A machine table's saddle slides on two ground steel rails, one V and one flat. I need the bearing surface between the saddle and the flat rail. The saddle's runner is cast iron, 62 wide and 500 long, and we'll mill it to suit your thickness. The rail's top is 50 wide and 700 long. Oil wells up from one groove across the rail, at mid-length, and your part passes over it by up to 228 each way from centre.

Worst load is 6.7 kN, straight down. Speed is at most 10 mm/s, often only microns at a time, and the saddle must creep without sticking. There is oil, some emulsion and fine grit. The fitters will bed it in by hand. We need 200 a year.

The slide has to creep at very low speed, so the surface is filled PTFE slideway liner, which has nearly the same friction at rest as when moving. It is cut as a flat strip, glued to the runner with epoxy and scraped to the rail. The finished thickness is 1.4, from 1.5 stock, which leaves 0.1 to scrape.

It covers the whole runner's contact, 500 x 50. Under 6.7 kN that is about 0.27 MPa at mid-stroke. At 228 from centre only 372 of it is still on the rail, and the pressure peaks near 0.7 MPa at the rail's end.

Four slots, 4 wide and 40 long, run across the strip at 100 pitch and go right through it. As the saddle moves they pass over the rail's oil groove, fill, and carry the oil along. They stop 5 short of both long edges, so oil isn't simply let out at the sides. The strip reaches 250 each way from its middle, so it always covers the rail's groove, even at 228. The corners are rounded by 2, which leaves no sharp tip to peel.

CAD program (OpenSCAD, mm):

```openscad
// X flat liner.

$fn = 96;

RAIL_W = 50;
LINER_T = 1.4;
SADDLE_L = 500;
OIL_GROOVE = [4, 40];  // width, length
CORNER_R = 2;

eps = 0.01;

function row(count, pitch, middle = 0) =
    [for (k = [0 : count - 1]) middle + (k - (count - 1) / 2) * pitch];

function way_grooves(length) = row(4, length / 5);

module rounded_rectangle(size, r) {
    offset(r = r)
        square([size[0] - 2 * r, size[1] - 2 * r], center = true);
}

// Across a way that lies along x.
module oil_groove(stations) {
    width = OIL_GROOVE[0];
    length = OIL_GROOVE[1];
    for (x = stations)
        translate([x, 0])
            hull()
                for (side = [-1, 1])
                    translate([0, side * (length - width) / 2])
                        circle(d = width);
}

difference() {
    linear_extrude(height = LINER_T)
        rounded_rectangle([SADDLE_L, RAIL_W], CORNER_R);

    translate([0, 0, -eps])
        linear_extrude(height = LINER_T + 2 * eps)
            oil_groove(way_grooves(SADDLE_L));
}
```
